A robot's battery pack stands on a steel floor plate, and this piece stops it at the front and carries the two rails that run back along its sides. A strap across the rails' far ends closes the bay later.

Datum: the middle of the pack's lower front edge; x across, y back, z up, mm. The pack is 144 wide, 136 deep and 105 high, weighs 3.9 kg and has a thin PVC sleeve. The rails are 16 mm hexagon bars with M8 threads in their ends; they start at y = 0, at x ±82, z 88. The floor has M5 threads at (±60, −22). Pillars of 16 mm hexagon stand at x ±110, y 3, and a deck lies 140 above the floor.

The hardest stop that the tyres allow, about 3 m/s², throws the pack forward with 12 N. Make 200 a year.

One bend does it: a foot on the floor and an upright against the pack, laser-cut from 3.04 mm S235. The foot turns forward, away from the pack, so the pack stands flat on the floor plate. It is 32 mm long and takes the two M5 screws in 5.5 mm holes.

The upright is 192 mm wide, 14 mm past each rail's axis, and still clears the corners of the pillars by almost 5 mm. It ends at 102 mm, 14 mm above the rails and just below the pack's top. The rails are screwed on from the front through 9 mm holes.

Strength isn't the question: 12 N at the pack's mid height, 52 mm up, gives 12 × 52 / (192 × 3.04² / 6) = 2 MPa.

The sleeve matters more. The edges are tumbled and the whole piece is powder coated, so that no bare steel or burr lies against the cells.

CAD program (build123d, mm):

```python
"""Battery bracket. The pack's front lies against y = 0; two rails reach back from it along the pack's sides."""

from build123d import *

SIDES = (1, -1)  # left, right
CLEAR = {3: 3.4, 4: 4.5, 5: 5.5, 6: 6.6, 8: 9}  # clearance holes of metric screws, by thread size
HEAVY_T = 6.35
SHEET_T = 3.04
THIN_T = 1.9
BEND_R = {HEAVY_T: 8, SHEET_T: 4, THIN_T: 2}  # their inside radii
BATTERY = (144, 136, 105)
BATTERY_Y = 180
RAIL_X = 82
RAIL_Z = 88
RAIL_EDGE = 14
HEEL = 32
HEEL_SCREWS = (120, 22)
BATTERY_FRONT = BATTERY_Y - BATTERY[1] / 2
HEEL_HOLES, RAILS = [(s * HEEL_SCREWS[0] / 2, BATTERY_FRONT - HEEL_SCREWS[1]) for s in SIDES], [(s * RAIL_X, RAIL_Z) for s in SIDES]


def holes(size, points):
    with Locations(*points):
        Hole(size / 2)


def folded(plane, corners, thickness):
    """The section of bent sheet whose middle runs through the corners."""
    with BuildSketch(plane) as section:
        with BuildLine():
            FilletPolyline(*corners, radius=BEND_R[thickness] + thickness / 2)
        trace(line_width=thickness)
    return section.sketch


with BuildPart() as bracket:
    extrude(folded(Plane.YZ, [(-HEEL, SHEET_T / 2), (-SHEET_T / 2, SHEET_T / 2), (-SHEET_T / 2, RAIL_Z + RAIL_EDGE)], SHEET_T), amount=RAIL_X + RAIL_EDGE, both=True)
    holes(CLEAR[5], [(x, y - BATTERY_FRONT) for x, y in HEEL_HOLES])
    holes(CLEAR[8], [Location((x, 0, z), (90, 0, 0)) for x, z in RAILS])

result = bracket.part
```
